To take the play out of a stage's guide, two of the carriage's four rollers must be moved against their rod at assembly, by up to 0.3 mm either way, and then stay put; this stud carries one such roller (5 mm bore, inner ring 8 mm across and 8 wide, middle 5 mm below the pocket's roof). Its seat is a reamed 6 mm bore, 11.3 mm deep in that roof, with a 3.4 mm hole above it on the same axis as the only access from the tool face, and an M3 set screw with a cone point coming in from the side 8 mm above the roof. The rod's centre lies 9 mm from the stud's axis; it loads the roller with up to 310 N toward the roof or 220 N away, and with 1.4 times as much toward the stud, and 900 studs are used a year.

Turning an off-centre journal is the simplest fine adjustment that fits a 6 mm bore. The journal stands 0.3 mm off the shank's axis, so half a turn shifts the roller by 0.6 mm. The shank is 5.98 mm and turns freely in its bore.

A 2.5 mm hexagon socket in its end takes a straight key. Across its corners the key measures 2.9 mm, which passes the 3.4 mm hole.

The set screw meets a groove 0.8 mm deep with 45 degree flanks. Its axis lies at the upper edge of the groove's floor, so the cone bears on the upper flank, locks the stud and draws its flange up against the roof. Pull of 220 N then meets steel on steel, not friction alone.

That pull at 9 mm, with 314 N toward the stud at 4 mm, bends the drilled 5 mm journal with about 285 MPa, hence 42CrMo4, turned and blackened, with the socket broached.

The part in build123d (millimetres):

```python
"""Eccentric stud. Turned with a straight key through the tool face, it presses its roller on the rod.
A set screw from the carriage's side locks it, and draws it up by the upper flank of its groove."""

from build123d import *

PITCH = {1.6: 0.35, 2: 0.4, 2.5: 0.45, 3: 0.5, 4: 0.7, 6: 1.0, 13: 0.5}
RUN_OUT = 3
LEAD_IN = 0.3
ROD_H = 17
ROLLER_BORE = 5
ROLLER_W = 8
STUD_D, STUD_L, STUD_FLANGE, STUD_FLANGE_T, STUD_THREAD, STUD_SHORT = 6, 11, 8, 1, 6.5, 0.3
ECCENTRIC, STUD_KEY, STUD_KEY_DEEP, STUD_PILOT, STUD_PILOT_DEEP = 0.3, 2.5, 2.5, 2.6, 3.5
STUD_GROOVE_DEEP, STUD_GROOVE_FLOOR = 0.8, 1  # with flanks at 45 degrees
LOCK_H = 30
SHAFT_PLAY = 0.02
POCKET_H = ROD_H + ROLLER_W / 2 + STUD_FLANGE_T
STUD_JOURNAL = ROLLER_W - STUD_SHORT
STUD_END = -STUD_FLANGE_T - STUD_JOURNAL


def outline(corners, plane=Plane.XY):
    """A sketch through the corners, rounded where they have a radius."""
    with BuildSketch(plane) as sketch:
        with BuildLine():
            Polyline(*[c[:2] for c in corners], close=True)
        make_face()
        for x, y, radius in [c for c in corners if len(c) == 3]:
            fillet(sketch.vertices().sort_by_distance((x, y, 0))[0], radius)
    return sketch.sketch


def turned(profile):
    """Revolves (radius, z) corners about z."""
    revolve(outline(profile, Plane.XZ), Axis.Z)


def on_face(z, points, up=1):
    """Places for holes in the face at height z that looks up or down."""
    return Locations(*[Location((x, y, z), (0 if up > 0 else 180, 0, 0)) for x, y in points])


def blind_thread(d, deep, run_out=None):
    Hole(d / 2, deep)
    Hole((d - PITCH[d]) / 2, deep + (run_out or RUN_OUT * PITCH[d]))


def stud(shank, throw):
    """z = 0 lies on the pocket's roof; the journal stands off the shank by throw along x, and is tapped for the roller's screw."""
    r, fit = shank / 2, (ROLLER_BORE - SHAFT_PLAY) / 2
    turned([(0, -STUD_FLANGE_T), (STUD_FLANGE / 2, -STUD_FLANGE_T), (STUD_FLANGE / 2, 0), (r, 0), (r, STUD_L - LEAD_IN), (r - LEAD_IN, STUD_L), (0, STUD_L)])
    journal = [(0, STUD_END), (fit - LEAD_IN, STUD_END), (fit, STUD_END + LEAD_IN), (fit, -STUD_FLANGE_T), (0, -STUD_FLANGE_T)]
    revolve(Pos(throw, 0, 0) * outline(journal, Plane.XZ), Axis((throw, 0, 0), (0, 0, 1)))
    with on_face(STUD_END, [(throw, 0)], -1):
        blind_thread(3, STUD_THREAD)


r, z, deep = (STUD_D - SHAFT_PLAY) / 2, LOCK_H - POCKET_H, STUD_GROOVE_DEEP
groove = [(r, z + deep), (r - deep, z), (r - deep, z - STUD_GROOVE_FLOOR), (r, z - STUD_GROOVE_FLOOR - deep)]
with BuildPart() as pin:
    stud(2 * r, ECCENTRIC)
    revolve(outline(groove, Plane.XZ), Axis.Z, mode=Mode.SUBTRACT)
    with on_face(STUD_L, [(0, 0)]):
        Hole(STUD_PILOT / 2, STUD_PILOT_DEEP)
    with BuildSketch(Plane.XY.offset(STUD_L)):
        RegularPolygon(STUD_KEY / 2, 6, major_radius=False)
    extrude(amount=-STUD_KEY_DEEP, mode=Mode.SUBTRACT)

result = pin.part
```
